We need the tray that carries the circuit board of a rail-mounted terminal module. Measure widths from the rail's middle and heights from the front of its lips.

- Board: 41.6 wide, 1.6 thick, top face at 16.5. It slides in from one end. Its parts stand up from it out to ±19.8, and solder tails hang down to 13.0.
- End plates: each has a recess 0.6 deep that takes the tray's end. The recess corners lie at (±20.9, 3.7), (±22.4, 10.8) and (±22.4, 17.8), with radii 0.7, 9.4 and 2.0. The recess floors are 28 mm apart.
- Four ST2.9 tapping screws, at (±13.25, 6.8), reach 8.5 mm into the ends.

The board is pushed down with up to 50 N. It carries 125 V, and the rail below is bare metal. Service is -20 to +50 °C. Make 20,000 a year; longer trays will follow.

Longer trays are coming, so the shape should be one constant section that I can cut to any length. I extrude it in rigid PVC, which also insulates, then saw it to 28 mm and face the ends.

The outside follows the end plates' recess with 0.2 mm of play all round. Walls are 1.5 mm, but the board's grooves leave only 1.2 mm behind them, 0.9 mm in the lips and 0.7 mm at their upper outer corners. The board runs in grooves 2.0 mm high and 1 mm deep, again with 0.2 mm of play, because an extrusion is not as exact as a moulding. Ledges below carry the push on the board, and the lips above leave 40 mm open for the parts standing on it.

The screws cut their own thread in two channels of 2.3 mm bore that run the whole length, so no drilling is needed. Each channel is open at the top through a 1.1 mm slot, which lets the die's core be held from the side. The unbroken floor lies 7.6 mm below the solder tails and shields them from the rail.

The part in build123d (millimetres):

```python
"""Profile. X runs along the rail and Y across it from its middle; the front of the rail's lips lies at Z = 6.6."""

from build123d import *

LOOSE = 0.2  # a side, on the extrusion
LENGTH = 36
PLATE_T = 4.6
SIDE_Y, SIDE_TOP, SIDE_KNEE, SIDE_R = 23, 25, 17.3, 2.6
BELLY_Y, BELLY_Z = 21.4, 9.7
RIM, RIM_LAP = 0.6, 0.6
LIP_Y = 20
PROFILE_L = LENGTH - 2 * (PLATE_T - RIM_LAP)
PROFILE_WALL, LEDGE_Y = 1.5, 19.5
SCREW_Y, SCREW_Z = 13.25, 13.4
PORT_D, PORT_BOSS = 2.3, 5.8  # channel for ST2.9
BOARD_W = 41.6
BOARD_T = 1.6
BOARD_TOP = 23.1


def both_sides(*points):
    return [*points, *[(-u, v) for u, v in reversed(points)]]


def trough(inset):
    """The end plates' outline, set in all round."""
    with BuildSketch() as section:
        Polygon(*both_sides((BELLY_Y, BELLY_Z), (SIDE_Y, SIDE_KNEE), (SIDE_Y, SIDE_TOP)), align=None)
        if inset:
            offset(amount=-inset, kind=Kind.INTERSECTION)
        fillet(section.vertices().group_by(Axis.Y)[1], 10 - inset)
        fillet(section.vertices().group_by(Axis.Y)[-1], SIDE_R - inset)
        fillet(section.vertices().group_by(Axis.Y)[0], 0.7)
    return section.sketch


def board_room(play):
    """The two board grooves and the opening between the lips."""
    with BuildSketch() as room:
        with Locations((0, BOARD_TOP - BOARD_T / 2)):
            Rectangle(BOARD_W + 2 * play, BOARD_T + 2 * play)
            Rectangle(2 * LIP_Y, 5, align=(Align.CENTER, Align.MIN))
    return room.sketch


ledge = BOARD_TOP - BOARD_T - LOOSE
with BuildPart() as profile:
    with BuildSketch(Plane.YZ):
        add(trough(RIM + LOOSE))
        add(trough(RIM + LOOSE + PROFILE_WALL), mode=Mode.SUBTRACT)
        with Locations((0, ledge - 0.6)):  # ledges under the board
            Rectangle(BOARD_W + 1, 1.2)
            Rectangle(2 * LEDGE_Y, 2, mode=Mode.SUBTRACT)
        add(board_room(LOOSE), mode=Mode.SUBTRACT)
        with Locations(*both_sides((SCREW_Y, SCREW_Z))):  # open screw channels
            Circle(PORT_BOSS / 2)
            Circle(PORT_D / 2, mode=Mode.SUBTRACT)
            Rectangle(1.1, 3, align=(Align.CENTER, Align.MIN), mode=Mode.SUBTRACT)
    extrude(amount=PROFILE_L / 2, both=True)

result = profile.part
```
